Between a quadcopter's frame and its underslung battery goes a carrier that backs the pack and bears the payload. With x aft from the aircraft's middle, it hangs on four M3 threaded spacers at (−41.0, ±23) and (36.4, ±23); below it lies a pack of 134 × 58 mm, centred at x = −1 and pressed up with about 100 N through a soft pad, and canopy skirts stand about 64 mm apart at its sides. Two 20 mm straps cross over it at x = ±19 and run down past its edges with a payload that pulls 52 N in all, and keys from below must still reach screws at (−31.8, ±7), (27.2, ±7), (53, ±10) and (−13.25 and 17.25, ±15.25); 300 a year.

Nothing hard may stand out towards the cells, the straps must not wander, and the load is small. That suits a flat plate of phenolic laminate, 3 mm thick and routed, which is light and does not conduct beside a lithium pack.

The outline is 129 × 56 mm, a little smaller than the pack. Two waists in each edge, 22 mm long and 3 mm deep, hold the 20 mm straps in place fore and aft and leave them room inside the skirts.

Three windows and four 3.2 mm holes let the keys through. The weakest section runs through a waist, a window and two key holes: 21.6 mm of width is left, or 32 mm³. The straps bend it with about 530 N mm, which gives 16 MPa.

The four fixing holes are countersunk at 90° from the pack's side, so the screw heads lie flush. The outline's six corners have a 4 mm radius; those at the mouths of the waists are square.

The straps turn down over the waists' edges on the frame's side. Left sharp, these edges would chafe straps that carry a payload in flight, so they are rounded to 0.5 mm after routing. The round runs on through the waists' inner corners, since a 20 mm strap is wider than the 18 mm of straight edge between them.

CAD program (CadQuery, mm):

```python
"""Battery tray. Drawn with the battery's side up."""

import math
import cadquery as cq

MOTOR_X, FRONT_Y, REAR_Y = 93, 113, 121
ARM_ANGLE = 60  # from the centre line
M3_CLEAR = 3.2
M3_SUNK_D = 6.72
CUTTER_CORNER = 2  # inside corners of routed sheet
TRAY_T = 3
ROOT_OUTER_Y = 23
TRAY_W, PAYLOAD_STRAPS_X, WAIST_L, WAIST_DEPTH = 56, (-19, 19), 22, 3  # two waists take the 20 straps of a payload, which run inside the skirts and under the pack
WAIST_ROUND = 0.5  # the loaded straps turn down over the waists' edges
TRAY_HALF = [(-67, TRAY_W / 2), (56, TRAY_W / 2), (62, 22)]
TRAY_WINDOWS = [(-22, 28, 22), (22, 28, 22), (48, 14, 26)]  # a key reaches the arm screws and the video unit's through them
STACK_X = 2
STACK_PITCH = 30.5
SLANT = math.tan(math.radians(ARM_ANGLE))


def both_sides(*points):
    return [(x, side * y) for x, y in points for side in (-1, 1)]


def on_arm(motor_y, y):
    """How far from the middle of the aircraft an arm's axis lies at y."""
    return MOTOR_X - (motor_y - y) / SLANT


OUTER_SCREWS = both_sides((-on_arm(FRONT_Y, ROOT_OUTER_Y), ROOT_OUTER_Y), (on_arm(REAR_Y, ROOT_OUTER_Y), ROOT_OUTER_Y))
STACK_SCREWS = both_sides(*[(STACK_X + way * STACK_PITCH / 2, STACK_PITCH / 2) for way in (-1, 1)])


def symmetric(half):
    return [*half, *[(x, -y) for x, y in reversed(half)]]


def rounded_blocks(points, length, width, radius):
    """Cutters as thick as the tray, with rounded corners."""
    return (
        cq.Workplane("XY")
        .pushPoints(points)
        .rect(length, width)
        .extrude(TRAY_T)
        .edges("|Z")
        .fillet(radius)
    )


tray = cq.Workplane("XY").polyline(symmetric(TRAY_HALF)).close().extrude(TRAY_T).edges("|Z").fillet(4)

for x, length, width in TRAY_WINDOWS:
    tray = tray.cut(rounded_blocks([(x, 0)], length, width, 3))

waists = both_sides(*[(x, TRAY_W / 2) for x in PAYLOAD_STRAPS_X])
tray = tray.cut(rounded_blocks(waists, WAIST_L, 2 * WAIST_DEPTH, CUTTER_CORNER))

tray = (
    tray.edges("|X and <Z")
    .filter(lambda e: abs(abs(e.Center().y) - (TRAY_W / 2 - WAIST_DEPTH)) < 0.01)
    .fillet(WAIST_ROUND)  # on the frame's side; runs on round the waists' corners
)

result = (
    tray.faces(">Z")
    .workplane(origin=(0, 0, 0))
    .pushPoints(STACK_SCREWS)
    .hole(M3_CLEAR)
    .pushPoints(OUTER_SCREWS)
    .cskHole(M3_CLEAR, M3_SUNK_D, 90)  # no head stands proud toward the pack
)
```
